- Turns a robot's head, and must let it slip when somebody twists it by force.
- Pinion: brass, module 1, 20 teeth, 20 degrees, on an axis 40 mm from the spindle's. It turns at up to 20 rpm; the head needs 30 degrees/s.
- The gear sits on a 16 mm seat of the spindle, between two stainless washers, 32 mm across, that turn with the spindle. Springs press them together with 580 N.
- Datum: underside of the upper washer. The pinion's teeth reach from 0.7 above it to 7.9 below.
- Drive torque at the head 2 N m; it should slip at about 3.5 N m.
- Dry, indoors, quiet enough for a show. Five a year.

The centre distance fixes the size: 2 × 40 − 20 = 60 teeth. That gives 20 / 3 = 6.7 rpm, or 40 degrees/s, enough for the head.

I let the gear itself be the clutch's friction plate. Both its faces rub on the washers: 2 × 0.25 × 580 × 0.012 = 3.5 N m, with the friction to be confirmed by test. Acetal suits both jobs, since it slides on stainless steel without grease and runs quietly on brass. The pressure is 580 N on about 580 mm², or 1 MPa.

At slip the teeth carry 3.5 / 0.030 = 117 N. With a 7.9 mm face that is about 35 MPa at the root, and 20 MPa at the drive's 2 N m. The face ends level with the pinion's lower end, so all of it is in mesh.

The blank is turned, bored to 16.1 mm to turn freely on its seat, and faced on both sides. The teeth are then hobbed on that bore, 0.1 mm thin like the pinion's, which gives 0.2 mm of backlash.

The part in CadQuery (millimetres):

```python
"""Neck gear. Its lower face lies on z = 0, and the upper washer's underside on z = 7.9."""

import math
import cadquery as cq

CLUTCH_D = 16
MODULE = 1
GEAR_TEETH = 60
BACKLASH = 0.1
GEAR_BORE = CLUTCH_D + 0.1
GEAR_FACE = 7.9

pitch = MODULE * GEAR_TEETH / 2
base, root, tip = pitch * math.cos(math.radians(20)), pitch - 1.25 * MODULE, pitch + 1.2 * MODULE


def involute(r):
    return math.sqrt((r / base) ** 2 - 1) - math.acos(base / r)


def flank(r, side):
    """The point at radius r on one side of a gap centred on +x."""
    half = (math.pi * MODULE / 2 + BACKLASH) / (2 * pitch) + involute(r) - involute(pitch)
    return (r * math.cos(half), side * r * math.sin(half))


def tooth_gaps():
    """Involute gaps at 20 degrees, with a tooth on +x."""
    middle = (root + tip) / 2
    gap = (
        cq.Workplane("XY")
        .moveTo(*flank(root, 1))
        .threePointArc(flank(middle, 1), flank(tip, 1))
        .lineTo(*flank(tip, -1))
        .threePointArc(flank(middle, -1), flank(root, -1))
        .close()
        .extrude(GEAR_FACE)
        .val()
    )
    return (
        cq.Workplane("XY")
        .polarArray(0, 180 / GEAR_TEETH, 360, GEAR_TEETH)
        .eachpoint(lambda loc: gap.moved(loc))
    )


gear = (
    cq.Workplane("XY")
    .circle(MODULE * (GEAR_TEETH + 2) / 2)
    .circle(GEAR_BORE / 2)
    .extrude(GEAR_FACE)
    .edges("%CIRCLE")
    .edges(cq.selectors.RadiusNthSelector(0))
    .chamfer(0.4)
    .cut(tooth_gaps())
)

result = gear
```
